This beam is the backbone of a ball screw axis. The datum is the middle of its underside at the far end: x across, y along, z up.

- Guide rail, 12 mm wide: seat at z = 20, y = 5 to 280, one side on x = 6, M3 screws every 25 mm from y = 17.5. Its slider clears the seat by 3 mm.
- Plates at y = 0 and 330: M5 screws at x = ±10, z = 10; 3 mm pins at x = 0, z = 3.2 and 16.8.
- Bearing foot, 35 mm wide, y = 286 to 308: pin at y = 299, M4 from below at y = 291.
- Sensor, 7 mm wide, centred on x = ±10, y = 254 to 281.
- Brackets and foot use slot-6 nuts on a 20 mm grid.
- Underside: flat on a table, or in a plate's channel 40.5 mm wide, held by slot-6 nuts in the lower slots.

It carries 678 N thrust and 14.4 N m from the slider, in a dry room. We need 1,200 a year, plus 800 at 380 mm.

Everything runs along one line and both lengths can share a section, about 700 m a year, so I extrude it in 6063-T6. The section is 40 × 20 mm with six slots and two ports that are tapped M5 at the ends.

An extruded face is not true enough for a rail. The top has 0.2 mm of stock to skim, and a 12.1 mm groove is milled between two ridges. The rail is pushed against the flank at x = 6, and the 0.1 mm of play lies at the other side. The ridges stand 1.5 mm high, half the slider's clearance. From y = 252 to the motor end they are milled away, because the sensor and bearing foot would sit on them.

The wall under the rail is 6.4 mm thick. It takes the M3 threads, and the upper 3 mm pin sits in its middle. The screw from below has a countersink, so its head stays inside the underside.

CAD program (CadQuery, mm):

```python
"""Short profile."""

import math
import cadquery as cq

CLEARANCE = {3: 3.4, 4: 4.5, 5: 5.5}
DRILL_POINT = 140
DOWEL_PRESS_D = 2.97
DOWEL_IN_PROFILE = 6
DOWEL_IN_PLATE = 4.5
DOWEL_HEIGHTS = (3.2, 16.8)
DOWEL_PILOT_D, DOWEL_LEAD_IN, PAST_REAMER = 2.8, 0.3, 0.6
PROFILE_W, PROFILE_H, PROFILE_R, SECTION_R = 40, 20, 1.5, 0.4
SHORT = 330
SLOT_X = 10
SLOT_W, SLOT_LIP, SLOT_INSIDE, SLOT_WALL, SLOT_DEPTH = 6.2, 1.8, 11, 3.2, 6.1
VOID_W, VOID_H, VOID_TOP = 11, 7.2, 4
PORT_D, PORT_THREAD = 4.2, 16  # M5
PORTS = [(side * SLOT_X, PROFILE_H / 2) for side in (-1, 1)]
DOWELS = [(0, height) for height in DOWEL_HEIGHTS]
TOP_STOCK, RIDGE_W, RIDGE_H, RAIL_GROOVE_W = 0.2, 1.2, 1.5, 12.1  # the top is skimmed, and the rail lies in a groove milled between two ridges
RIDGE_FROM_END = 78  # they are milled away under the switch and the bearing support
RAIL_W = 12
RAIL_START = 5
RAIL_PITCH = 25
RAIL_SHORT_BY = 55
RAIL_GROOVE_X = (RAIL_W - RAIL_GROOVE_W) / 2  # the rail is pushed against the groove's +x flank, and all the play lies at the other
SUPPORT_T = 10
SUPPORT_FROM_END = 44
SUPPORT_DOWEL_Y = 13  # places the support on the rail's line and takes the screw's thrust
ANCHOR_Y = SUPPORT_T / 2
ANCHOR_SUNK = 0.22
ANCHOR_SINK_D = 2.24 * 4 + 2 * ANCHOR_SUNK  # for the head of ISO 10642 M4


def point_length(d):
    return d / 2 / math.tan(math.radians(DRILL_POINT / 2))


def rail_holes(length):
    count = (length - RAIL_SHORT_BY) // RAIL_PITCH
    return [RAIL_START + RAIL_PITCH * (k + 0.5) for k in range(count)]


def turned(*points):
    """A solid of revolution about Z through (radius, z) points."""
    return cq.Workplane("XZ").polyline(points).close().revolve(360, (0, 0, 0), (0, 1, 0))


def dowel_hole(d, depth, beyond):
    """What a blind reamed hole takes away, from z = 0 down; its pilot drill goes on beyond the reamer."""
    r, pilot = d / 2, DOWEL_PILOT_D / 2
    return turned((0, 0), (0, -depth - beyond - point_length(DOWEL_PILOT_D)), (pilot, -depth - beyond), (pilot, -depth), (r, -depth), (r, -DOWEL_LEAD_IN), (r + DOWEL_LEAD_IN, 0))


def slot_outline(mouth, lip, inside, wall, depth):
    """A T-slot that opens toward +y, its mouth on y = 0."""
    half = [(mouth / 2, 0), (mouth / 2, -lip), (inside / 2, -lip), (inside / 2, -wall), (inside / 2 - depth + wall, -depth)]
    return [(-x, y) for x, y in half] + half[::-1]


def profile_section():
    """As extruded, with stock on the top and between the ridges."""
    places = [(x, z, turn) for x in (-SLOT_X, SLOT_X) for z, turn in ((PROFILE_H, 0), (0, 180))]
    places += [(side * PROFILE_W / 2, PROFILE_H / 2, -90 * side) for side in (-1, 1)]
    mouths = [cq.Location((x, y, 0), (0, 0, 1), turn) for x, y, turn in places]
    slot = slot_outline(SLOT_W, SLOT_LIP, SLOT_INSIDE, SLOT_WALL, SLOT_DEPTH)
    void = [(VOID_W / 2, 0), (VOID_TOP / 2, VOID_H / 2), (-VOID_TOP / 2, VOID_H / 2)]
    void += [(-x, -y) for x, y in void]
    ridges = [(side * (SLOT_X - SLOT_W / 2 - RIDGE_W / 2), PROFILE_H + RIDGE_H / 2) for side in (-1, 1)]

    # all corners but the four outer ones
    inner_x = PROFILE_W / 2 - PROFILE_R - 0.1
    corners = cq.selectors.BoxSelector((-inner_x, -PROFILE_H, -1), (inner_x, 2 * PROFILE_H, 1)) + cq.selectors.BoxSelector(
        (-PROFILE_W, PROFILE_H / 2 - SLOT_W, -1), (PROFILE_W, PROFILE_H / 2 + SLOT_W, 1)
    )
    return (
        cq.Sketch()
        .push([(0, (PROFILE_H + TOP_STOCK) / 2)])
        .rect(PROFILE_W, PROFILE_H + TOP_STOCK)
        .reset()
        .vertices()
        .fillet(PROFILE_R)
        .reset()
        .push(mouths)
        .polygon(slot + slot[:1], mode="s")
        .rect(SLOT_W, RIDGE_H, mode="s")
        .reset()
        .push(ridges)
        .rect(RIDGE_W, RIDGE_H)
        .reset()
        .push([(0, PROFILE_H / 2)])
        .polygon(void + void[:1], mode="s")
        .reset()
        .clean()
        .vertices(corners)
        .fillet(SECTION_R)
        .reset()
        .push(PORTS)
        .circle(PORT_D / 2, mode="s")
        .reset()
    )


def profile_ends(length):
    return cq.Plane.named("XZ"), cq.Plane((0, length, 0), (-1, 0, 0), (0, 1, 0))


def rail_profile(length):
    """Skimmed, grooved and tapped for a rail, with a thread in each port."""
    middle = PROFILE_H + RIDGE_H / 2
    skim = (
        cq.Workplane("XZ")
        .pushPoints([(side * (PROFILE_W / 2 + SLOT_X) / 2, middle) for side in (-1, 1)])
        .rect(PROFILE_W / 2 - SLOT_X, RIDGE_H)
        .extrude(-length)
    )
    groove = cq.Workplane("XZ").center(RAIL_GROOVE_X, middle).rect(RAIL_GROOVE_W, RIDGE_H).extrude(-length)
    profile = (
        cq.Workplane("XZ")
        .placeSketch(profile_section())
        .extrude(-length)
        .cut(skim)
        .cut(groove)
        .copyWorkplane(cq.Workplane("XY", origin=(0, 0, PROFILE_H)))
        .pushPoints([(0, y) for y in rail_holes(length)])
        .hole(3, PROFILE_H / 2)
    )
    for end in profile_ends(length):
        profile = profile.cut(cq.Workplane(end).pushPoints(PORTS).circle(2.5).extrude(-PORT_THREAD))
    return profile


length = SHORT

blank, support = rail_profile(length), length - SUPPORT_FROM_END
end_dowel, support_dowel = dowel_hole(DOWEL_PRESS_D, DOWEL_IN_PROFILE, 0.1), dowel_hole(DOWEL_PRESS_D, DOWEL_IN_PLATE, PAST_REAMER)

part = blank.cut(
    cq.Workplane("XY", origin=(0, length - RIDGE_FROM_END, PROFILE_H)).box(PROFILE_W, RIDGE_FROM_END, RIDGE_H, centered=(True, False, False))
)
for end in profile_ends(length):
    part = part.cut(cq.Workplane(end).pushPoints(DOWELS).eachpoint(lambda place: end_dowel.val().moved(place), True))

result = (
    part.cut(support_dowel.translate((0, support + SUPPORT_DOWEL_Y, PROFILE_H)))
    .copyWorkplane(cq.Workplane(cq.Plane((0, support + ANCHOR_Y, 0), (1, 0, 0), (0, 0, -1))))
    .cskHole(CLEARANCE[4], ANCHOR_SINK_D, 90)
)
```
